We need the top surface of a wheeled equipment cart, five a year. It carries a keyboard and mouse, and closes the frame against fingers and dust indoors.

Datum: middle of the frame's front edge, x across, y rearward. The frame is 630 x 990 mm; 6 mm side panels stand outside it and should be covered. M8 slots lie under x ±202.5 (y 0 to 405), x ±292.5 (full length), and along y 427.5 and 967.5.

A lift column 243 mm wide rises through the front, its rear face at y 348. Leave at least 25 mm round it. The inner rails' faces are at x ±180.

Screen posts, 45 mm square, stand at x ±292.5, y 427.5. Their 43 mm brackets point forward, rearward and inward. Two push handles need M8 screws at x ±292.5, y 540 and 697.5. Two cable groups pass at x ±175, y 490, through 40 mm grommets.

This is a flat cover on a stiff frame, so one 6 mm acrylic sheet does it, cut by laser with every opening in the same pass.

It measures 642 x 990 mm, which covers both side panels. The front notch is 360 mm wide, flush with the inner rails, and 375 mm deep. That leaves 27 mm behind the column, enough that a finger is not trapped. Its inner corners have a 6 mm radius, because acrylic cracks from sharp ones.

The post cut-outs are open to the sides and follow the posts and their brackets with at least 1 mm of clearance.

All ten M8 holes are 10 mm wide. Between the front and rear screws, 765 mm apart, acrylic grows 765 x 0.00007 x 20 = 1.1 mm over 20 °C, and the holes let it move.

CAD program (build123d, mm):

```python
"""Deck."""

from build123d import *

GRID = 45  # the slotted profile, and the pitch of all its screws
HALF = GRID / 2
CART_W = 14 * GRID
CART_L = 22 * GRID
SIDE_X = CART_W / 2 - HALF  # centre of the side rails
INNER_X = SIDE_X - 2 * GRID  # centre of the rails beside the lift
REAR_Y = CART_L - HALF
POST_Y = 9.5 * GRID
PANEL = 6
DECK_NOTCH = 375
DECK_SCREWS = [(side * x, y) for side in (-1, 1) for x, y in ((INNER_X, 4.5 * GRID), (2.5 * GRID, POST_Y), (INNER_X, REAR_Y))]
HANDLE_PITCH = 3.5 * GRID
DECK_HANDLE_Y = 12 * GRID + HANDLE_PITCH / 2
GROMMET_X, GROMMET_Y, GROMMET_D = 175, 490, 40
CUT = Mode.SUBTRACT


def handle_holes(x, y, upright=True):
    return [(x, y + d) if upright else (x + d, y) for d in (-HANDLE_PITCH / 2, HANDLE_PITCH / 2)]


def panel_holes(points):
    with Locations(*points):
        Circle(5, mode=CUT)  # wide, so that the sheet can grow


with BuildPart() as deck:
    with BuildSketch():
        Rectangle(CART_W + 2 * PANEL, CART_L, align=(Align.CENTER, Align.MIN))
        RectangleRounded(2 * INNER_X - GRID, 2 * DECK_NOTCH, 6, mode=CUT)
        with Locations((-SIDE_X, POST_Y), (SIDE_X, POST_Y)):
            RectangleRounded(3 * GRID, GRID + 2, 3, mode=CUT)
        with Locations((-SIDE_X - HALF, POST_Y), (SIDE_X + HALF, POST_Y)):
            RectangleRounded(2 * GRID + 2, 3 * GRID, 3, mode=CUT)
        with Locations((-GROMMET_X, GROMMET_Y), (GROMMET_X, GROMMET_Y)):
            Circle(GROMMET_D / 2, mode=CUT)
        panel_holes(DECK_SCREWS + handle_holes(-SIDE_X, DECK_HANDLE_Y) + handle_holes(SIDE_X, DECK_HANDLE_Y))
    extrude(amount=PANEL)

result = deck.part
```
